Each arm of a vacuum lifter is a pair of square tubes, one above the other, with a slot between them. A carriage with a suction pad slides along that slot. This piece finishes the arm's end. Measure from the slot's middle.

What it has to do:
- Close both tubes, each 45 mm square and vented elsewhere, lying from 10.5 to 55.5 mm above and below.
- Tie their free ends together, so that the carriage cannot spread them.
- Stop the carriage's tongue, 20 mm high and 43 mm wide, which runs in the 21 mm slot. With the sheet upright a slipping carriage pushes with about 500 N, and may arrive with a knock.
- Have no sharp corners, since people walk past at arm height.
- Stay on for good. The volume is 72 a year.

A single plate across the end closes, ties and stops at once. Two small caps would leave the tongue a free way out.

The tubes fill 45 x 111 mm. I make the plate 50 x 116, which leaves a 2.5 mm ledge all round for a fillet weld. Corners of 3 mm radius take off the points. They round only the outline, though: the laser leaves the rim of the outer face square, and that could scratch someone who brushes past. So I round this rim by 1 mm, with a grinder, before the arm is painted.

It is 6 mm thick. The 500 N push acts over the 21 mm gap: 500 x 21 / 4 = 2.6 N m on a 50 mm wide plate with 300 mm³ is 9 MPa, so even a hard knock leaves it flat.

S235 welds readily and is strong enough. The laser cuts the plain outline, and the plate needs no holes, because the tubes have vents of their own. It is painted with the arm.

CAD program (CadQuery, mm):

```python
"""Arm cap, drawn lying flat: the origin is the slot's middle at the tubes' ends, the height runs along y, and z points out of the arm."""

import cadquery as cq

ARM_CAP_W, ARM_CAP_H, ARM_CAP_T = 50, 116, 6

w = ARM_CAP_W
h = ARM_CAP_H
t = ARM_CAP_T
corner = 3
rim = 1  # the outer face's rim is ground round before painting, since people brush past it

result = (
    cq.Workplane("XY")
    .box(w, h, t, centered=(True, True, False))
    .edges("|Z")
    .fillet(corner)
    .faces(">Z")
    .edges()
    .fillet(rim)
)
```
